We need the floor of a six-armed drone's centre body, 40 a year, for salt air; measure from its centre, with 0° at the nose. At 30° and every 60° on stands an arm's hinge block, with M4 screws 147 mm out and 16 mm either side of the arm line, and a 4 mm dowel 143.5 mm out that reaches 1.9 mm in before its chamfer and pulls outward with 450 N; the 22 mm wide arm folds down through everything beyond 153 mm. At 0° and every 60° on sits a battery bay (2.9 mm screw at 146, -44.5; 3 mm pegs at 146, 52.5 and 88, 30), and the plate also takes M3 pairs 133 mm out and 9 mm either side of four arm lines (not 90° and 270°), M4 leg-bracket screws 120 mm out at 90° and 270° with leads passing at 71 mm, four M3 board screws 36 mm out on the axes, and a 12 mm socket 88 mm out at 210°.

The plate has to hold six arms in place and otherwise weigh little, so it is flat 2.5 mm phenolic laminate, drilled and routed in one setting.

The dowels carry the pull. Their holes are 4.02 mm, while the M4 holes are 4.5 mm and so only clamp. The dowel bears on the laminate with 450 / (4 x 1.9) = 59 MPa. Beyond it, 7.5 mm of plate remains before the arm's notch; sheared along both sides, that sees 450 / (2 x 7.5 x 2.5) = 12 MPa.

The edges lie 152 mm from the centre at the batteries, and tabs reach 169 mm at the arms to back the hinge blocks. Each tab has a notch 24 mm wide from 153 mm outward, which gives the folding arm 1 mm a side. A window under each battery saves weight. The leg leads get 30 x 12 mm slots. There is also a 44 mm opening in the middle.

The part in build123d (millimetres):

```python
"""Lower plate."""

from math import cos, radians, sin
from build123d import *

ARM_ANGLES = [-30 + 60 * k for k in range(6)]  # degrees from the nose
SIDE_ARMS = (2, 5)  # these stand over the legs
PLAIN_ARMS = [k for k in range(6) if k not in SIDE_ARMS]
BAY_ANGLES = [60 * k for k in range(6)]
PLATE_T = 2.5
PLATE_APOTHEM = 152
PLATE_TIP = 169
PLATE_WINDOW = [(94, -22, 6), (140, -32, 6), (140, 40, 6), (94, 30, 6)]  # under each battery
BELLY_SLOT_Y = 71
BELLY_HOLE_D = 44
BATTERY_SHIFT = 4
BAY_SCREWS = [(146, 48.5), (146, -48.5)]  # below, the first is a peg: a retract bracket may lie under it
BAY_PEG = (88, 26)
POWER_HOLES = [(36, 0), (-36, 0), (0, 36), (0, -36)]
PAYLOAD_ANGLE = 210
PAYLOAD_R = 88
PANEL_THREAD = 12
FOLD_R = 160
BLOCK_SCREWS = [(-13, 16), (-13, -16)]
BLOCK_DOWEL_X = -16.5
BLOCK_DOWEL_D = 4
LUG_W = 22
LUG_R = 7
LEG_Y = 97
BRACKET_SCREW_Y = 23
HANGER_SCREWS = [(133, 9), (133, -9)]
CLEAR = {2: 2.4, 2.2: 2.5, 2.5: 2.9, 2.9: 3.3, 3: 3.4, 4: 4.5}
CUT = Mode.SUBTRACT


def turn(point, angle):
    """A point of a plane, turned about the origin."""
    c, s = cos(radians(angle)), sin(radians(angle))
    return (point[0] * c - point[1] * s, point[0] * s + point[1] * c, *point[2:])


def sketch(corners, plane=Plane.XY):
    """A closed outline; a third number rounds that corner."""
    with BuildSketch(plane) as s:
        area = sum(a[0] * b[1] - a[1] * b[0] for a, b in zip(corners, corners[1:] + corners[:1]))
        Polygon(*[c[:2] for c in (corners if area > 0 else corners[::-1])], align=None)
        for c in corners:
            if len(c) > 2:
                fillet(s.vertices().sort_by_distance((c[0], c[1], 0))[0], c[2])
    return s.sketch


def both(half):
    return (-half, half)


PLATE_SCREWS = [turn((FOLD_R + x, y), a) for a in ARM_ANGLES for x, y in BLOCK_SCREWS]
PLATE_BAY_SCREWS = [turn((x, y + BATTERY_SHIFT), a) for a in BAY_ANGLES for x, y in BAY_SCREWS]
PLATE_HANGER_SCREWS = [turn(at, ARM_ANGLES[k]) for k in PLAIN_ARMS for at in HANGER_SCREWS]


def centre_outline(notched):
    """The six-sided plate with its lightening windows; the lower one is notched for the folding arms."""
    flank = (PLATE_APOTHEM - PLATE_TIP * cos(radians(30))) / sin(radians(30)) + 12
    root = turn((PLATE_APOTHEM, 56), -30)
    notch, half = FOLD_R - LUG_R, LUG_W / 2 + 1
    tip = [(PLATE_TIP, -half), (notch, -half, 1.6), (notch, half, 1.6), (PLATE_TIP, half)] if notched else []
    station = [(*root, 8), (PLATE_TIP, -flank, 3), *tip, (PLATE_TIP, flank, 3), (root[0], -root[1], 8)]
    with BuildSketch() as s:
        add(sketch([turn(c, a) for a in ARM_ANGLES for c in station]))
        with PolarLocations(0, len(BAY_ANGLES)):
            add(sketch(PLATE_WINDOW), mode=CUT)
        with Locations(*PLATE_SCREWS):
            Circle(CLEAR[4] / 2, mode=CUT)
        with Locations(*PLATE_BAY_SCREWS):
            Circle(CLEAR[3] / 2, mode=CUT)
    return s.sketch


with BuildPart() as p:
    with BuildSketch():
        add(centre_outline(notched=True))
        with Locations(*POWER_HOLES, *PLATE_HANGER_SCREWS, *[turn((BAY_PEG[0], BAY_PEG[1] + BATTERY_SHIFT), a) for a in BAY_ANGLES]):
            Circle(CLEAR[3] / 2, mode=CUT)
        with Locations(*[(0, y) for y in both(LEG_Y + BRACKET_SCREW_Y)]):
            Circle(CLEAR[4] / 2, mode=CUT)
        with Locations(*[(0, y) for y in both(BELLY_SLOT_Y)]):
            SlotOverall(30, 12, mode=CUT)
        with Locations(*[turn((FOLD_R + BLOCK_DOWEL_X, 0), a) for a in ARM_ANGLES]):
            Circle(BLOCK_DOWEL_D / 2 + 0.01, mode=CUT)
        with Locations(turn((PAYLOAD_R, 0), PAYLOAD_ANGLE)):
            Circle(PANEL_THREAD / 2 + 0.1, mode=CUT)
        Circle(BELLY_HOLE_D / 2, mode=CUT)
    extrude(amount=PLATE_T)

result = p.part
```
